- What it does: joins a side wall and an end panel of a folded sheet-metal body at one upright corner.
- All four corners should take the same part, left and right, front and rear.
- Heights are from the ground.
- Below: a bar whose top is at 123.8 mm. Above: the lower edge of an angle at 334.5 mm.
- End panel: 3.42 mm sheet, M4 x 10 screws at 153, 232 and 311 mm, 12.7 mm from the side wall's inner face. At the rear, M4 thumb screws reach 9.5 mm past the panel at the upper two heights.
- Side wall: 3.42 mm sheet, M5 x 12 screws at 170 and 295 mm, 12.7 mm from the end panel's inner face.
- Load: up to 540 N, half of a 110 kg vehicle on one corner.
- Dry interior. 120 a year.

The load is small: 540 N on a 25.4 mm square bar is under 1 MPa. What sets the section is thread. Screws come in from two faces at right angles, each 12.7 mm from the corner, and that is the middle of a 25.4 mm bar.

So the post is 6061 square bar, sawn to 210.7 mm to fill the height between the bar below and the angle above, then drilled and tapped. It needs no other machining.

The three M4 threads are blind and 11 mm deep, enough for the thumb screws' 9.5 mm. The two M5 threads go right through. A screw can then enter from either side, so one part serves left and right corners, and turned half round it serves the other end. M4 and M5 holes are at least 16 mm apart in height and don't meet.

The part in FreeCAD (millimetres):

```python
"""Corner post."""

import FreeCAD as App
import Part
from FreeCAD import Vector

X = Vector(1, 0, 0)
Y = Vector(0, 1, 0)
TRIPOD = 6.35  # 1/4-20 UNC, ISO 1222
PITCH = {2.5: 0.45, 3: 0.5, 4: 0.7, 5: 0.8, 6: 1, 8: 1.25, TRIPOD: 1.27}  # ISO 261 coarse


def tapped(points, along, m, depth, blind=False):
    return [(Vector(*p), along, m, depth, blind) for p in points]


def drill(part, holes):
    """Cuts a table of holes into the part being built."""
    for at, along, d, depth, blind in holes:
        part = part.cut(Part.makeCylinder(d / 2, depth, at, along))
        if blind:
            part = part.cut(Part.makeCylinder((d - PITCH[d]) / 2, depth + 3 * PITCH[d], at, along))
    return part


TUB_FLOOR = 95
TUB_T = 3.42
DECK_TOP = 371
DECK_T = 4.76
TUB_TOP = DECK_TOP - DECK_T
FLOOR_TOP = TUB_FLOOR + TUB_T
BAR = 25.4
ANGLE = 31.75
POST_LOW, POST_HIGH = FLOOR_TOP + BAR, TUB_TOP - ANGLE
POST_FRONT, POST_SIDE = (153, 232, 311), (170, 295)  # heights of the screws


def post_holes():
    return tapped([(-BAR / 2, 0, z) for z in POST_FRONT], X, 4, 11, True) + tapped([(0, -BAR / 2, z) for z in POST_SIDE], Y, 5, BAR)


piece = Part.makeBox(BAR, BAR, POST_HIGH - POST_LOW, Vector(-BAR / 2, -BAR / 2, POST_LOW))
piece = drill(piece, post_holes())

result = piece
Part.show(result)
```
